To zero a robot's wrist bend, a fitter screws in a gauge cartridge whose spring pin must find a notch in the moving housing; this part holds the cartridge and has to return to the same place after removal. From the centre of its flat 46 mm seat on the neck, two M5 threads lie 14 mm and two 4 mm dowels 6.5 mm to either side across the neck, the dowels standing 10 mm proud. The notch is 25 mm ahead along the neck and 20 mm above the seat; the M12 cartridge has a 24 mm threaded stem, and its pin reaches 15 mm further. Only hand forces act, in dusty air, on 400 robots a year.

Position matters here and load hardly does, so a plain block is enough: 16 x 32 mm flat bar of S235, sawn 40 mm long, drilled in a jig and zinc-plated. No face needs milling.

The dowels locate it and the screws only clamp. Its two 4.05 mm reamed holes slip over them and are 10.5 mm deep, so the dowels can't bottom. Two 5.5 mm holes pass right through for the screws. The reamed holes leave about 0.04 mm of play, and the dowels stand only 13 mm apart. With the pin 25 mm ahead of them, the block could go back turned far enough to shift it 0.15 mm, which is 0.12° of wrist bend at the notch's 75 mm radius. So at every fitting, the first included, the fitter turns the block clockwise against its dowels by hand and holds it there while tightening the screws.

The M12 thread crosses the full 16 mm thickness, 20 mm above the seat and 3.5 mm clear of the dowel holes. The thickness puts the cartridge's shoulder 33 mm from the notched face. Its pin reaches 39 mm, so it is always sprung against that face and drops when the notch arrives.

The part in OpenSCAD (millimetres):

```openscad
// Gauge holder.

$fn = 96;

eps = 0.01;

clearance = 5.5;  // M5
play = 0.05;

gauge_dowel = 4;
holder = [16, 40, 32];
gauge_5 = [-8, 0, 20];
gauge_thread = 12;
holder_bolts = [for (s = [1, -1]) [0, s * 14, 0]];
holder_dowels = [for (s = [1, -1]) [0, s * 6.5, 0]];
dowel_depth = 10.5;

module bolt_holes() {
    for (p = holder_bolts)
        translate(p - [0, 0, eps])
            cylinder(d = clearance, h = holder.z + 2 * eps);
}

module dowel_holes() {
    for (p = holder_dowels)
        translate(p - [0, 0, eps])
            cylinder(d = gauge_dowel + play, h = dowel_depth + eps);
}

module gauge_hole() {
    translate(gauge_5 - [eps, 0, 0])
        rotate([0, 90, 0])
            cylinder(d = gauge_thread, h = holder.x + 2 * eps);
}

difference() {
    translate([-holder.x / 2, -holder.y / 2, 0])
        cube(holder);
    bolt_holes();
    dowel_holes();
    gauge_hole();
}
```
